- Closes the last gap in the rear wall of a laboratory workstation, so that hands and splashes stay out of the electronics bay behind it.
- Datum: lower left corner of the opening, seen from the front. The opening is 67 mm wide, between a pump plate and a side frame. Its foot is the deck.
- Two bars behind it have their front faces in one plane, at heights -3 to 17 mm and 268 to 308 mm. Each has an M3 thread 9 mm deep, at (33, 7) and (33, 277).
- From 285.5 mm up, a shelf's lip hides the wall.
- A hand that wipes it may lean with 50 N midway between the bars; it may give 3 mm.
- Mild disinfectant, room temperature.
- 200 a year.

The opening and two threads settle the outline, so the open question is how to make it stiff enough. A flat plate needs no bending and no tool: it is laser-cut from aluminium 5052-H32 and powder coated against disinfectant.

At 66.25 x 285 mm it leaves 0.25 mm beside the pump plate and 0.5 mm beside the frame, and it ends just under the shelf's lip.

Thickness comes from the hand. Over 270 mm between the screws, 50 N bends a 3 mm plate by 50 x 270³ / (48 x 70,000 x 149) = 2.0 mm. A 2 mm plate would give 6.6 mm, more than allowed. Two 3.4 mm holes clear the M3 screws, and the corners have a 1 mm radius.

CAD program (FreeCAD, mm):

```python
"""Filler panel. The opening's lower left corner is at x = 441, z = 100; the plate's back lies on the bars at y = 0, and its front looks toward -y."""

import FreeCAD as App
import Part
from FreeCAD import Vector

CLEAR = {2.5: 2.9, 3: 3.4, 4: 4.5, 5: 5.5, 6: 6.6, 8: 9}
HALF_W = 508
DECK_Z = 100
WALL_H = 285
WALL_SCREW_Z = (107, 377)
PUMPS = 8
PUMP_PITCH = 69.5
FIRST_PUMP = -80
PUMP_GAP = 0.5
PUMP_X = [FIRST_PUMP + k * PUMP_PITCH for k in range(PUMPS)]
BLANK_T = 3
FILLER_X = (PUMP_X[-1] + PUMP_PITCH / 2, HALF_W - PUMP_GAP)
FILLER_SCREW_X = (474,)


def window(x0, x1, z0, z1, r):
    box = Part.makeBox(x1 - x0, BLANK_T, z1 - z0, Vector(x0, -BLANK_T, z0))
    corners = [e for e in box.Edges if e.BoundBox.YLength > BLANK_T / 2]
    return box.makeFillet(r, corners)


def circles(points, d):
    return [Part.makeCylinder(d / 2, BLANK_T + 2, Vector(x, -BLANK_T - 1, z), Vector(0, 1, 0))
            for x, z in points]


part = window(*FILLER_X, DECK_Z, DECK_Z + WALL_H, 1)
part = part.cut(circles([(x, z) for x in FILLER_SCREW_X for z in WALL_SCREW_Z], CLEAR[3]))

result = part
Part.show(result)
```
